The outer end of each drive wheel on an indoor transport robot is bare machined metal and wants a clean, light-coloured cap that stands up to shoes and trolley wheels. The hub's face is flat and 140 mm across. A boss in its middle, 42 mm in diameter, stands 3 mm proud of that face and has an M5 thread on the axis. Nothing, screw head included, may stand more than 10 mm out from the hub's flat face, as the robot's widest line runs there. Each robot has two such wheels, so 2,000 caps are needed a year.

Colour right through and a shaped face at 2,000 a year point to injection moulding, in tough PC-ABS. The cap is 136 mm across and 6 mm high; with a button-head M5 screw it stands 8.8 mm out, inside the 10 mm allowed.

It rests on the hub twice, on the central boss and at its rim, so a kick at the edge presses it on to metal and doesn't bend it about the screw. Between them the face is a shallow cone with a raised ring near the rim, stiffer than a flat disc. The wall is about 2.2 mm throughout, to avoid sink marks, and 3 mm only under the screw head. The rim has draft for the mould.

The model, in FreeCAD:

```python
"""Hub cap. Its z is the wheel's axis and points outward; the hub's flat face lies at z = 25 and the top of its boss at z = 28."""

import math

import FreeCAD as App
import Part
from FreeCAD import Vector

CAP_D = 136


def outline(*points):
    """A polygon of (radius, z) points in the XZ plane; a third number rounds that corner."""
    corners = [Vector(p[0], 0, p[1]) for p in points]
    edges = []
    first = last = None
    for i, p in enumerate(points):
        corner = corners[i]
        start = end = corner
        arc = None
        if len(p) == 3:
            radius = p[2]
            u = (corners[i - 1] - corner).normalize()
            v = (corners[(i + 1) % len(corners)] - corner).normalize()
            half = u.getAngle(v) / 2
            start = corner + u * (radius / math.tan(half))
            end = corner + v * (radius / math.tan(half))
            middle = corner + (u + v).normalize() * (radius / math.sin(half) - radius)
            arc = Part.Arc(start, middle, end).toShape()
        if last is None:
            first = start
        else:
            edges.append(Part.LineSegment(last, start).toShape())
        if arc:
            edges.append(arc)
        last = end
    edges.append(Part.LineSegment(last, first).toShape())
    return Part.Face(Part.Wire(edges))


def turned(*points):
    """Revolves an outline of (radius, z) points about z."""
    return outline(*points).revolve(Vector(0, 0, 0), Vector(0, 0, 1), 360)


CAP_INSIDE = [(2.75, 28), (24, 28), (53.5, 26.4), (57.5, 28.8), (63.2, 28.8), (65.7, 26.5), (65.8, 25)]

r = CAP_D / 2
cap = turned(*CAP_INSIDE, (r, 25), (r - 0.2, 27.5, 2), (r - 4, 31, 3), (57, 31, 2), (53, 28.6, 2), (24, 30.2), (12, 30.2), (11, 31), (2.75, 31))

result = cap
Part.show(result)
```
